- Connects one end of a pair of LR44 button cells in a toy to a soldered wire. Four to a toy, 400,000 a year.
- Pocket: 13.9 mm between end walls, 11.95 mm from roof to door. It holds two cells, 11.6 mm across and 5.4 mm high each (5.0 mm at the lowest), with one contact at each end.
- The cells are pushed in from below, toward the roof, sliding over the contact. They must not catch on it.
- End wall: two upright grooves, 0.5 mm wide and 8.0 mm apart over their outsides. Their lips stop a cell 1.3 mm from the wall.
- Roof: 1.2 mm thick, with a slot 3.2 mm wide at the wall. The wire is soldered above it.
- Current: 31 mA on average, 200 mA at most.
- It must keep its spring through many cell changes, and stay put when cells are pulled out.

Two 5.4 mm cells leave 3.1 mm, or 1.55 mm for each contact. A coil spring hardly fits there, so this is a flat frame with a leaf cut free inside it.

The frame, 7.8 x 11.6 mm, slides up the grooves. The leaf, 3.4 mm wide, starts at the frame's lower bar and rises away from the pocket's mouth at 22°, so an entering cell rides up it instead of hooking its end. Its tip bends back toward the wall. The free crest stands 2.31 mm off the wall. Full-height cells press it back by 0.76 mm, to 1.55 mm, and the lowest cells, which leave 1.95 mm at each end, still by 0.36 mm. That gives it its force and lets it follow lower cells; the force is to be tested. A first bend of only 14.5° would put the free crest at 1.57 mm: the leaf would hardly press on full-height cells, and would miss the lowest by 0.38 mm.

A 3 mm tab passes through the roof and is bent over after fitting. It locks the contact and takes the solder.

Stainless spring steel 301, 0.15 mm thick, is stamped, formed and nickel plated. From bar to crest the leaf is 6.0 mm long, so full-height cells bend it to about 1.5 x 190,000 x 0.15 x 0.76 / 6.0² = 900 MPa, and a cell pushed against the lips, which presses it back by 1.01 mm, to about 1200 MPa. Half-hard strip would take a set, so the strip is ordered cold rolled to a tensile strength of at least 1500 MPa. Whether the leaf keeps its spring through many cell changes is to be tested too. At 400,000 a year a multi-slide tool pays.

The model, in CadQuery:

```python
"""Cell contact. Its back lies on y = 0 and its frame hangs under z = 0. The leaf points away from the bay's mouth, so that a cell rides up it; it is drawn free, as it is formed, and the cells press it back. The tab is bent over the roof after fitting."""

import math
import cadquery as cq

BAY_WALL = 1.2
CONTACT_T, CONTACT_BEND_R, CONTACT_BAR, CONTACT_TAB_W, CONTACT_TAB_L, CONTACT_LEAF_W = 0.15, 0.6, 1.2, 3, 3, 3.4
CONTACT_W, CONTACT_H, CONTACT_WINDOW, CONTACT_SLIT = 7.8, 11.6, 8.5, 0.4  # a frame that slides into two grooves, with a leaf that rises from its lower bar
CONTACT_LEAF = [(0.4, 22), (5.5, -34), (1.6, 0)]  # straight lengths, each with the bend after it; the first bend puts the free crest 2.31 off the wall


def strip(plane, start, runs):
    """The edge view of the contact's strip, from start along the plane's x; runs: a straight length and the bend after it."""
    (x, y), way = start, 0
    pieces = []  # points of the middle line with their headings: two for a straight, three for a bend
    for length, bend in runs:
        piece = [(x, y, way)]
        x, y = x + length * math.cos(way), y + length * math.sin(way)
        pieces.append(piece + [(x, y, way)])
        if bend:
            r = math.copysign(CONTACT_BEND_R + CONTACT_T / 2, bend)
            cx, cy = x - r * math.sin(way), y + r * math.cos(way)
            angles = [way + math.radians(bend) * k / 2 for k in range(3)]
            pieces.append([(cx + r * math.sin(a), cy - r * math.cos(a), a) for a in angles])
            x, y, way = pieces[-1][-1]

    def beside(point, off):
        px, py, a = point
        return px - off * math.sin(a), py + off * math.cos(a)

    def side(outline, pieces, off):
        for piece in pieces:
            points = [beside(p, off) for p in piece[1:]]
            outline = outline.threePointArc(*points) if len(points) == 2 else outline.lineTo(*points[0])
        return outline

    outline = cq.Workplane(plane).moveTo(*beside(pieces[0][0], CONTACT_T / 2))
    outline = side(outline, pieces, CONTACT_T / 2)
    outline = outline.lineTo(*beside(pieces[-1][-1], -CONTACT_T / 2))
    outline = side(outline, [piece[::-1] for piece in reversed(pieces)], -CONTACT_T / 2)
    return outline.close()


def contact_tab(bent=True):
    rise, bend = BAY_WALL - CONTACT_BEND_R, (CONTACT_BEND_R + CONTACT_T / 2) * math.pi / 2
    return [(rise, 90), (CONTACT_TAB_L, 0)] if bent else [(rise + bend + CONTACT_TAB_L, 0)]


bent = True

frame = (
    cq.Workplane("XZ")
    .moveTo(0, -CONTACT_H / 2)
    .rect(CONTACT_W, CONTACT_H)
    .moveTo(0, CONTACT_BAR - CONTACT_H + CONTACT_WINDOW / 2)
    .rect(CONTACT_LEAF_W + 2 * CONTACT_SLIT, CONTACT_WINDOW)
    .extrude(-CONTACT_T)
)
edge_view = cq.Plane(origin=(0, 0, 0), xDir=(0, 0, 1), normal=(-1, 0, 0))
leaf = strip(edge_view, (CONTACT_BAR - CONTACT_H, CONTACT_T / 2), CONTACT_LEAF).extrude(CONTACT_LEAF_W / 2, both=True)
tab = strip(edge_view, (0, CONTACT_T / 2), contact_tab(bent)).extrude(CONTACT_TAB_W / 2, both=True)

result = frame.union(leaf).union(tab)
```
